Design the root fitting of a drone's folding arm. One piece serves all four corners.

Datum: arm axis, u outward from the foot of the hinge pin.
- Arm tube: 35 mm outside, 32 mm inside, end at u = -4, bonded. Leads and a hose run through it. A 3 mm dowel at u = 20 sets its angle, 20° to one side or the other of the pin's direction, from either end, by corner.
- Hinge: 6 mm pin, 27 mm aside, in a fork 40.7 mm wide inside at the arm axis and 41.2 mm at the pin.
- Open, the arm lies in a half shell, radius 20.05 at u = -19 to 20.8 at u = 56, open toward the pin from u = -8.5 outward. Its outside is a 5° cone, radius 22.6 at u = 56.
- A hand collar closes over shell and arm with the same cone. Its mouth, 50 mm wide, reaches in to u = 12, and up to 3 mm further as it wears. Its M42 x 2 thread works from u = 64 to 76, and a 39 x 2 O-ring just inboard must drag in its 42.3 mm bore.

Load: 150 N upward at u = 400. Outdoors, wet; 2,000 a year.

The joint must carry 60 N m without play, so cone, thread and tube bore have to share one axis. I mould the piece in PA6-GF30 with at least 0.25 mm of stock on those faces, then turn them in one chucking.

From u = 20 outward, the spigot fills the half shell with 0.02 mm to spare. The shell is open on the pin's side, so three lands there complete the cone and the collar squeezes all round.

The tube is bonded over 80 mm in a 35.1 mm bore, against an inner lip. Four dowel holes let one piece serve every corner.

The O-ring's groove is the thinnest ring, 39 over 35.1 mm. There 150 N x 338 mm is 51 N m, or 25 MPa even without the tube's help.

Two knuckles, 3.7 mm thick and 39.4 mm over their outer faces at the pin, fit the fork. Their feet run out in a 9 mm radius along the arm, because the lug roots are where nylon would crack first.

The part in build123d (millimetres):

```python
"""Arm socket. The spigot, pinned and bonded on the arm tube, with the knuckles of the hinge, the lands for the collar's cone and the whole lock thread. x is u, y is v, toward the pin, and z is h, along the pin."""

import math
from collections import namedtuple
from build123d import *

AXIS_Z = 379  # height of the arms' roots above the ground
DRAFT, FINE_DRAFT = 1.5, 0.6
ROOT_X, ROOT_Y = 197.5, 315
SWEEP, ROLL = 35, 20
PIN_V, PIN_D, PIN_BOSS = 27, 6.1, 7
FOLD = 180 - math.degrees(math.atan(1 / (math.tan(math.radians(SWEEP)) * math.cos(math.radians(ROLL)))))  # brings the arm parallel to the drone's side
RING_FACE = -22.5
STUB_D = 49.5
STUB_TIP = 56
STUB_EDGE = 8
SHELL_R = (20.05, 20.8)  # the half shell's seat, at its root and at the tip
SHELL_ROOT = -19
WEDGE_TIP_R = 22.6
WEDGE_ANGLE = 5
LANDS_U, LAND_W = (34, 42.5, 51), 4
LOCK_D = 42
LOCK_U = (64, 76)
FORK_H = 24.9
LUG_FRONT, LUG_TOE, LUG_FOOT, LUG_COVE = 7.8, 17.5, 9, 3  # a hinge lug's front, the end of its foot, and the foot's radii along and across the arm
KNUCKLE_KNEE = 16.5
SOCKET_U, SOCKET_LIP, SOCKET_BORE, KNUCKLE_H = (-7.5, LOCK_U[1]), 32, 35.1, (15.7, 20)
COLLAR_RING = (39, 2)
RING_GROOVE_W = 4
TUBE_U = (-4, 441)
MOTOR_U = 400
CLOCK_HOLE = 3.05
CLOCK_U = 20


def sin(degrees):
    return math.sin(math.radians(degrees))


def cos(degrees):
    return math.cos(math.radians(degrees))


def tan(degrees):
    return math.tan(math.radians(degrees))


def level(z, down=False):
    """A level sketch plane at that height; down turns it over about x."""
    return Plane((0, 0, z), (1, 0, 0), (0, 0, -1 if down else 1))


def rect(x0, x1, y0, y1, r=0):
    return [(x0, y0, r), (x1, y0, r), (x1, y1, r), (x0, y1, r)]


def anticlockwise(corners):
    corners = [(*c, 0)[:3] for c in corners]
    area = sum(a[0] * b[1] - b[0] * a[1] for a, b in zip(corners, corners[1:] + corners[:1]))
    return corners if area > 0 else corners[::-1]


def inset(corners, by):
    """The outline moved inward, its corner radii kept concentric."""
    corners, moved = anticlockwise(corners), []
    for a, (x, y, r), b in zip(corners[-1:] + corners, corners, corners[1:] + corners[:1]):
        p, q = Vector(x - a[0], y - a[1]).normalized(), Vector(b[0] - x, b[1] - y).normalized()
        shift = Vector(-p.Y - q.Y, p.X + q.X) * (by / (1 + p.dot(q)))
        moved.append((x + shift.X, y + shift.Y, r and max(r - math.copysign(1, p.cross(q).Z) * by, 0.3)))
    return moved


def outline(corners, plane=Plane.XY):
    """A sketch through corners (x, y) or (x, y, radius)."""
    corners, spans = anticlockwise(corners), []
    for a, (x, y, r), b in zip(corners[-1:] + corners, corners, corners[1:] + corners[:1]):
        at = Vector(x, y)
        p, q = (Vector(a[:2]) - at).normalized(), (Vector(b[:2]) - at).normalized()
        half = p.get_angle(q) / 2
        spans.append((at + p * (r / tan(half)), at + (p + q).normalized() * (r / sin(half) - r), at + q * (r / tan(half))) if r else (at,))
    with BuildSketch(plane) as sketch:
        with BuildLine():
            for span, following in zip(spans, spans[1:] + spans[:1]):
                if len(span) > 1:
                    ThreePointArc(*span)
                if (following[0] - span[-1]).length > 1e-6:
                    Line(span[-1], following[0])
        make_face()
    return sketch.sketch


def pad(plane, corners, height, draft=0, mode=Mode.ADD):
    """Extrudes an outline; with draft it narrows as it rises."""
    if draft:
        return loft([outline(corners, plane), outline(inset(corners, height * tan(draft)), plane.offset(height))], ruled=True, mode=mode)
    return extrude(outline(corners, plane), height, dir=plane.z_dir, mode=mode)


def turned(profile, at=(0, 0, 0), axis=(0, 0, 1), mode=Mode.ADD):
    """Revolves (radius, height) corners about an axis."""
    frame = Plane(at, z_dir=axis)
    return revolve(outline(profile, Plane(at, frame.x_dir, -frame.y_dir)), Axis(at, axis), mode=mode)


Drilling = namedtuple("Drilling", "at along d depth tap thread", defaults=(0, 0))
X, Y, Z = Vector(1, 0, 0), Vector(0, 1, 0), Vector(0, 0, 1)


def drill(holes):
    """Cuts drilled and tapped holes, each with its drill's point."""
    cutters = []
    for h in holes:
        mouth = [(h.tap / 2, -1), (h.tap / 2, h.thread), (h.d / 2, h.thread)] if h.tap else [(h.d / 2, -1)]
        cutters.append(turned([(0, -1), *mouth, (h.d / 2, h.depth), (0, h.depth + 0.3 * h.d)], h.at, h.along, Mode.PRIVATE))
    add(cutters, mode=Mode.SUBTRACT)


CORNERS = [(1, -1), (-1, -1), (1, 1), (-1, 1)]


def frame_at(origin, x_dir, z_dir):
    return Location(Plane(origin, x_dir, z_dir))


def point(place, *at):
    return (place * Pos(*at)).position


def way(place, direction):
    return point(place, *direction) - place.position


def corner_frames(sx, sy):
    """Frames at one corner: the drone's mount (block), the half shell on it (stub), the folded arm, and the arm's frame that stands upright when it is open."""
    root, u = (sx * ROOT_X, sy * ROOT_Y, AXIS_Z), (sx * cos(SWEEP), sy * sin(SWEEP), 0)
    block = frame_at(root, u, (0, 0, -sx * sy))
    stub = block * Rot(-sx * ROLL, 0, 0)
    arm = stub * Pos(0, PIN_V) * Rot(0, 0, FOLD) * Pos(0, -PIN_V)
    return block, stub, arm, arm * stub.inverse() * frame_at(root, u, Z)


BLOCKS, STUBS, ARMS, FOLDED_ARMS = zip(*(corner_frames(*c) for c in CORNERS))
PODS = [arm * Pos(MOTOR_U, 0) for arm in FOLDED_ARMS]


def shell_r(u):
    return SHELL_R[0] + (SHELL_R[1] - SHELL_R[0]) * (u - SHELL_ROOT) / (STUB_TIP - SHELL_ROOT)


def wedge_r(u):
    return WEDGE_TIP_R + (STUB_TIP - u) * tan(WEDGE_ANGLE)


def eye(rear, knee):
    """The flank of a lug. It rises from the parting to a round top about the pin; in front, at the height knee, its foot runs out under the collar."""
    tops, body = [], STUB_D / 2
    for u, side in ((LUG_FRONT, 1), (rear, -1)):
        lean = math.degrees(math.atan2(side * u, PIN_V) - math.asin(PIN_BOSS / math.hypot(u, PIN_V)))
        tops.append((u - side * (PIN_V + PIN_BOSS) * tan(lean), PIN_V + PIN_BOSS, PIN_BOSS))
    heel = LUG_FRONT + (tops[0][0] - LUG_FRONT) * knee / tops[0][1]
    flank = pad(level(-30), [(rear, 0), (LUG_TOE, 0), (LUG_TOE - STUB_EDGE * tan(DRAFT), STUB_EDGE), (heel, knee, LUG_FOOT), *tops], 60, mode=Mode.PRIVATE)
    room = [(0, RING_FACE), (2 * body, RING_FACE), (2 * body, LUG_FRONT - body * tan(DRAFT)), (body, LUG_FRONT, LUG_COVE), (body, STUB_TIP), (0, STUB_TIP)]
    return flank & turned(room, axis=X, mode=Mode.PRIVATE)


UP_V = Plane((0, 0, 0), X, Y)  # u and -h, rising along v
PIN_HOLE = Drilling((0, PIN_V, FORK_H), tuple(-Z), PIN_D, 2 * FORK_H + 1)
RING_GROOVE_U = LOCK_U[0] - RING_GROOVE_W
LOCK_STOCK = 0.25  # left on the mouldings' turned faces
CLOCK_HOLES = [Drilling(tuple(CLOCK_U * X + up * shell_r(CLOCK_U)), tuple(-up), CLOCK_HOLE, 4) for up in (way(arm.inverse() * pod, Z) for arm, pod in zip(ARMS, PODS))]  # one for each corner
machined = True

(root, end), stock, groove = SOCKET_U, LOCK_STOCK * (not machined), COLLAR_RING[0] / 2
floor, mouth, lock = SOCKET_BORE / 2 - 4.4 * stock, SOCKET_BORE / 2 - stock, LOCK_D / 2 + stock
nose = [(lock, RING_GROOVE_U), (groove, RING_GROOVE_U), (groove, LOCK_U[0]), (lock, LOCK_U[0]), (lock, end - 1.3), (lock - 1.3, end)] if machined else [(lock, end)]
with BuildPart() as socket:
    turned([(0, root), (shell_r(0) - 0.9, root), (shell_r(-3) - 0.12, -3), (shell_r(CLOCK_U) - 0.02, CLOCK_U), (shell_r(STUB_TIP) - 0.02, STUB_TIP), (lock, STUB_TIP + 1), *nose, (0, end)], axis=X)
    for s in (1, -1):
        cheek = pad(UP_V, rect(-25, 25, s * KNUCKLE_H[0], s * KNUCKLE_H[1]), PIN_V + 8, FINE_DRAFT, Mode.PRIVATE)
        add(cheek & eye(root + 0.15, KNUCKLE_KNEE))
    cone = turned([(0, 0), (wedge_r(0) + stock, 0), (WEDGE_TIP_R + stock, STUB_TIP), (0, STUB_TIP)], axis=X, mode=Mode.PRIVATE)
    for u in LANDS_U:  # they fill the open side of the half shell
        add(cone & pad(UP_V, rect(u, u + LAND_W, 0.5 - KNUCKLE_H[1], KNUCKLE_H[1] - 0.5), STUB_D / 2 + 1, FINE_DRAFT, Mode.PRIVATE))
    turned([(0, root), (SOCKET_LIP / 2 + 1, root), (SOCKET_LIP / 2, TUBE_U[0] - 1), (SOCKET_LIP / 2 + 0.3, TUBE_U[0]), (floor, TUBE_U[0]), (mouth, end - 0.5), (mouth + 0.5 * machined, end), (0, end)],
           axis=X, mode=Mode.SUBTRACT)
    if machined:
        drill([PIN_HOLE, *CLOCK_HOLES])

result = socket.part
```
